Two people lift a clear hood of about 11 kg by a hand slot in each end wall. Behind each slot a closed pocket keeps fingers away from moving belts. This part forms the pocket's side wall; two of them, one behind the other, make up its depth, and a flat cover closes them.

- Slot: 110 long, 32 high, with round ends, in a 5 mm clear acrylic wall.
- The fingers must be able to curl up behind the wall above the slot.
- Inside the hood, at the slot's height, the nearest machine part is 70 from the wall.
- The pocket should be as good as invisible and leave no ledge below the slot to catch a hand.
- It stays on the hood for good and carries no weight itself.
- 20 a year.

It must vanish against a clear acrylic wall and stay on it, so it is clear acrylic too, cemented. From 20 mm sheet two rings give 40 mm of depth, enough for bent fingers, and leave room for the cover before the machine at 70 mm. A laser cuts inside and outside in one run, with clear edges. It leaves stress in them, and cement would then craze them, so the rings are annealed at 80 °C for about 7 hours and cooled slowly before they are cemented.

The opening is 110 x 57 mm. Its lower edge is flush with the slot's, so there is no ledge. Its upper edge lies 25 mm above the slot's, and there the fingers curl up behind the wall. The lifting force then goes into the wall, not into the cement.

Inside corners of 16 mm match the slot's round ends at the bottom. The wall of the ring is 6 mm all round, which gives an even face for the cement, with 22 mm corners outside.

CAD program (build123d, mm):

```python
"""Grip ring."""

from build123d import *

Z = Vector(0, 0, 1)
GRIP_L = 110
GRIP_H = 32
GRIP_RIM, GRIP_RING_T, GRIP_CURL = 6, 20, 25  # a clear pocket behind each grip keeps hands from the belts; the fingers curl up in it behind the wall


def grip_pocket(grow, mode=Mode.ADD):
    """From the slot's lower edge to well above its upper one."""
    with Locations((0, GRIP_CURL / 2)):
        RectangleRounded(GRIP_L + 2 * grow, GRIP_H + GRIP_CURL + 2 * grow, GRIP_H / 2 + grow, mode=mode)


def grip_ring_blank():
    with BuildSketch() as blank:
        grip_pocket(GRIP_RIM)
        grip_pocket(0, Mode.SUBTRACT)
    return blank.sketch


blank = grip_ring_blank()
t = GRIP_RING_T

with BuildPart() as flat:
    extrude(blank, t, dir=Z)

result = flat.part
```
